Nine leads and air hoses pass through the hollow roll joint of a robot's forearm, where the reducer's input shaft spins round them at up to 2,750 rpm, and this part keeps them off it. From the reducer's output face, the output has a recess 29 mm across and 2 mm deep, and behind it the way through is 19 mm wide to the shaft's free tip, 53 mm from the face. A flange with a 19 mm bore is bolted on the output face afterwards and must seat on that face alone; the reducer may not be pressed on during fitting, the leads twist and rub by ±170°, and 200 are wanted each year.

The leads need all the bore they can get, so the tube is thin: 18.4 mm outside, 16.8 mm inside, 0.8 mm of wall. That leaves 0.3 mm to the spinning shaft.

A collar of 28.97 mm slips into the recess by hand, so no force goes through the reducer. It is 1.95 mm thick in a 2 mm recess, so the flange seats on the output and merely shuts the collar in.

That play lets the tube tilt. At its free end it can move 0.015 + 57 × 0.05 / 29 = 0.11 mm, still well inside the 0.3 mm. The tube ends 57 mm from the output face, 4 mm beyond the shaft's tip, so no lead can touch the edge that turns.

I turn it from 6061 bar and hard anodise it against the rubbing. All sizes here hold after anodising. A layer of 0.05 mm adds about 0.025 mm to each face, so I turn the collar to 28.92 mm across and 1.90 mm thick; turned to 28.97 mm, it would grow to 29.02 mm and no longer enter the recess. The bore is bevelled by 1 mm at the collar and eased at the other end.

CAD program (CadQuery, mm):

```python
"""J4 cable tube."""

import cadquery as cq

SLIP = 0.03


def profile(*points):
    """The half section (radius, z) of a round piece, to be revolved about z."""
    return cq.Workplane("XZ").polyline(points).close()


hollow = 19
COLLAR_T, COLLAR_W = 2, 5  # of a cable tube, in the output's face
J4_TUBE_L = 57
TUBE_WALL = 0.8
COLLAR_PLAY = 0.05  # so that the link seats on the output alone


def tube_section(hollow, length):
    """Its collar slips into the recess of the output, where the link shuts it in; the tube keeps the loom off the fast hollow shaft."""
    outer, collar = hollow / 2 - 0.3, hollow / 2 + COLLAR_W - SLIP / 2
    bore = outer - TUBE_WALL
    return [
        (outer, -length),
        (outer, -COLLAR_T),
        (collar - 0.3, -COLLAR_T),
        (collar, 0.3 - COLLAR_T),
        (collar, -COLLAR_PLAY),
        (bore + 1, -COLLAR_PLAY),
        (bore, -1 - COLLAR_PLAY),
        (bore, 0.8 - length),
        (bore + 0.3, -length),
    ]


length = J4_TUBE_L

tube = profile(*tube_section(hollow, length)).revolve(360, (0, 0, 0), (0, 1, 0))

result = tube
```
